Keep lithium grease in a ball bearing and water out, yet let spent grease escape when fresh grease is pumped in. The part is bonded to the outer side of a 0.76 mm steel ring, 116 mm inside and 142 mm outside, with a 2 mm high rib at 128 mm; the ring's inner face lies 14 mm from the plane of the balls. It must snap by hand press into the outer ring, which has a 146 mm groove from 14 to 16.1 mm behind a 145 mm bore whose mouth opens to 146.8 mm. The shaft sleeve, 109.4 mm across, turns inside at 1,000 rpm. A disc turns above at 18.8 mm, with a rim that comes down to 16.8 mm outside a diameter of 141.8 mm. Air is −15 to 80 °C. Yearly need: 24,000.

Nitrile rubber stands the grease, the temperature and a rubbing speed of 5.7 m/s. It is moulded straight onto the steel, as a 0.8 mm skin that follows the rib and stays 1.2 mm below the turning disc.

At the rim a bead stands 146.5 mm across. It enters the 146.8 mm mouth freely, is squeezed 0.75 mm a side through the 145 mm bore, and then springs out against the floor of the groove with 0.25 mm of squeeze left. Its leading side slopes at 30° to ease it in.

At the bore a lip about 1 mm thick leans outward and presses 0.4 mm a side on the sleeve. Grease pushing from inside lifts it and gets out, while pressure from outside pushes it down. The lip ends at 17.7 mm, below the disc.

The part in CadQuery (millimetres):

```python
"""Seal. Rubber on the carrier's outer side: a ramped bead for the outer ring's groove and a lip that leans outward."""

from math import cos, radians, sin, tan
import cadquery as cq

LAND_D = 109.4
RECESS_D = 145
SEAL_GROOVE_D = 146
SEAL_Z = 14
SEAL_W = 2.1
LEAD_ANGLE = 30
CARRIER_T, CARRIER_ID, CARRIER_OD = 0.76, 116, 142
RIB_D, RIB_W, RIB_H, RIB_BEND = 128, 4, 2, 2.3  # a ring rib keeps the carrier from dishing under grease pressure
SKIN_T, LIP_Z, LIP_ROOT = 0.8, 17.3, 1  # the lip lifts at about 0.2 bar and lets spent grease out
CREST_Z, CREST_W = 15.4, 0.3  # of the bead
BEAD_SQUEEZE, LIP_SQUEEZE = 0.25, 0.4  # the rubber stands this far into its groove and its land


def rib_line(lift=0):
    """The ends of the rib's four bends, from bore to rim, at a height above the carrier's side of the balls."""
    low, high, inner = SEAL_Z, SEAL_Z + RIB_H, (RIB_D - RIB_W) / 2
    setback = RIB_BEND * tan(radians(22.5))  # the rib's flanks rise at 45 degrees
    foot_x, foot_r = inner - RIB_H - setback, RIB_BEND - lift
    shoulder_x, shoulder_r = inner + setback, RIB_BEND + lift
    s, c = sin(radians(45)), cos(radians(45))
    half = [
        (foot_x, low + lift),
        (foot_x + foot_r * s, low + RIB_BEND - foot_r * c),
        (shoulder_x - shoulder_r * s, high - RIB_BEND + shoulder_r * c),
        (shoulder_x, high + lift),
    ]
    return half + [(RIB_D - x, z) for x, z in reversed(half)]


def draw_rib(section, points):
    """Continue a section along the rib, with a tangent arc at each bend."""
    for start, end in zip(points[::2], points[1::2]):
        section = section.lineTo(*start).tangentArcPoint(end, relative=False)
    return section


bore, rim, web, top = CARRIER_ID / 2, CARRIER_OD / 2, SEAL_Z + CARRIER_T + SKIN_T, SEAL_Z + SEAL_W
crest, tip, heel = SEAL_GROOVE_D / 2 + BEAD_SQUEEZE, LAND_D / 2 - LIP_SQUEEZE, bore - LIP_ROOT
toe = crest - (CREST_Z - SEAL_Z) * tan(radians(LEAD_ANGLE))

# the skin's face on the carrier
section = (
    cq.Workplane("XZ")
    .moveTo(heel, SEAL_Z)
    .lineTo(bore, SEAL_Z)
    .lineTo(bore, SEAL_Z + CARRIER_T)
)
section = draw_rib(section, rib_line(CARRIER_T))

# the bead
section = (
    section.lineTo(rim, SEAL_Z + CARRIER_T)
    .lineTo(rim, SEAL_Z)
    .lineTo(toe, SEAL_Z)
    .lineTo(crest, CREST_Z)
    .lineTo(crest, CREST_Z + CREST_W)
    .lineTo(RECESS_D / 2 + 0.1, top)
    .lineTo(RECESS_D / 2 - 0.2, top)
    .lineTo(RECESS_D / 2 - 0.6, web)
)

# the skin's outer face, back to the lip
section = draw_rib(section, rib_line(CARRIER_T + SKIN_T)[::-1])
seal = (
    section.lineTo(heel, web)
    .lineTo(tip + 0.6, LIP_Z + 0.4)
    .lineTo(tip, LIP_Z)
    .lineTo(tip, LIP_Z - 0.4)
    .close()
    .revolve(360, (0, 0, 0), (0, 1, 0))
)

result = seal
```
